When a child forces a toy robot's motor-driven arm, a clutch has to slip at about 0.25 N m, above the drive's 0.18. You design its output member, which carries the arm. Distances run along the shoulder's axis from the output gear's outer face, positive toward the arm.

- Output gear: 0 to -4 mm, bore 7.7 mm. Its face has eight radial V grooves of 45 degrees, 0.88 deep, between radii 7.4 and 10.6 mm.
- Spring: 11 mm outside, 8.8 inside, -4 to -18 mm, 17 N.
- Thrust plate at -18 mm, drawn up by a 2.6 x 8 mm tapping screw.
- Idler: its teeth pass 6.85 mm from the axis, between -8 and -5 mm.
- Gearbox wall: +3 to +4.5 mm, bore 14.12 mm.
- Arm: a hexagon, 9 mm across flats, from +5 to +14 mm.

One per robot, 100,000 a year, greased.

Eight ridges with 45 degree flanks stand on the hub's flange and sit in the gear's grooves. Pressed together by 17 N at a mean radius of 9 mm, they start to climb at 0.15 N m without friction and near 0.23 with a coefficient of 0.2. Before they jump, they have pushed the gear back 0.85 mm, and the spring, at 3.8 N/mm, presses with 20 N. So they slip at 0.18 N m without friction and near 0.27 with it. Only with friction is that above the drive's torque, so it has to be tested.

The spindle carries gear and spring. It's 7.6 mm thick at the flange and 7.2 at its end, so it nearly fills the spring. One of 6 mm would let the spring touch the idler's teeth; this one keeps about 0.7 mm between them. The screw cuts its thread in the spindle's end and holds the stack together.

On the arm's side, a boss of 14 mm turns in the gearbox's wall. It has a socket of 8.95 mm across flats, which the arm's hexagon is pressed into.

I choose acetal because the ridges slide under load. The mould parts at the flange, and ridges and socket come out along the axis.

CAD program (CadQuery, mm):

```python
"""Clutch hub. z runs along the shoulder's axis toward the arm, from the middle of the robot; the output gear's outer face lies at z = 43."""

import math
import cadquery as cq

PILOT_D = 2.1
LEAST_DRAFT = 0.55  # degrees
OUTPUT_X = 39
OUTPUT_WIDTH = 4
CLUTCH = {"wire": 1.1, "outer": 11, "active_coils": 4, "free_length": 18.5, "fitted_length": 14}  # slips near 0.25 N m; the spindle keeps it clear of the idler
CLUTCH_TEETH, SPINDLE_D, HEX_AF, HEX_X = 8, 7.6, 9, (48, 57)


def slope(degrees):
    return math.tan(math.radians(degrees))


def hexagon(level):
    """The diameter over corners of the drafted hexagonal socket at this level."""
    across_flats = HEX_AF - 0.05 + 2 * (level - (HEX_X[1] - 4)) * slope(LEAST_DRAFT)
    return 2 * across_flats / math.sqrt(3)


def pilot(start, depth):
    """The cored hole that a tapping screw cuts its thread in."""
    return cq.Workplane(obj=cq.Solid.makeCone(PILOT_D / 2, PILOT_D / 2 - depth * slope(LEAST_DRAFT), depth, cq.Vector(0, 0, start)))


CLUTCH_FOOT = OUTPUT_X - CLUTCH["fitted_length"]


def clutch_teeth(level):
    """Radial ridges with flanks of 45 degrees, which point down from this level."""
    ridge = (
        cq.Workplane("YZ")
        .workplane(offset=7.5)
        .polyline([(-1.3, level + 0.3), (1.3, level + 0.3), (0.15, level - 0.85), (-0.15, level - 0.85)])
        .close()
        .extrude(3)
    )
    return [ridge.rotate((0, 0, 0), (0, 0, 1), 360 / CLUTCH_TEETH * k) for k in range(CLUTCH_TEETH)]


face = OUTPUT_X + OUTPUT_WIDTH
part = (
    cq.Workplane("XZ")
    .polyline([(0, CLUTCH_FOOT), (SPINDLE_D / 2 - 0.2, CLUTCH_FOOT), (SPINDLE_D / 2, face), (11, face), (11, face + 2.5), (7, face + 2.5),
               (6.85, HEX_X[1] - 0.1), (0, HEX_X[1] - 0.1)])
    .close()
    .revolve(360, (0, 0), (0, 1))
)
for tooth in clutch_teeth(face):
    part = part.union(tooth)

bottom, top = face + 2, HEX_X[1] + 1
socket = (
    cq.Workplane("XY")
    .workplane(offset=bottom)
    .polygon(6, hexagon(bottom))
    .workplane(offset=top - bottom)
    .polygon(6, hexagon(top))
    .loft(ruled=True)
)
result = part.cut(socket).cut(pilot(CLUTCH_FOOT - 0.1, face - CLUTCH_FOOT))
```
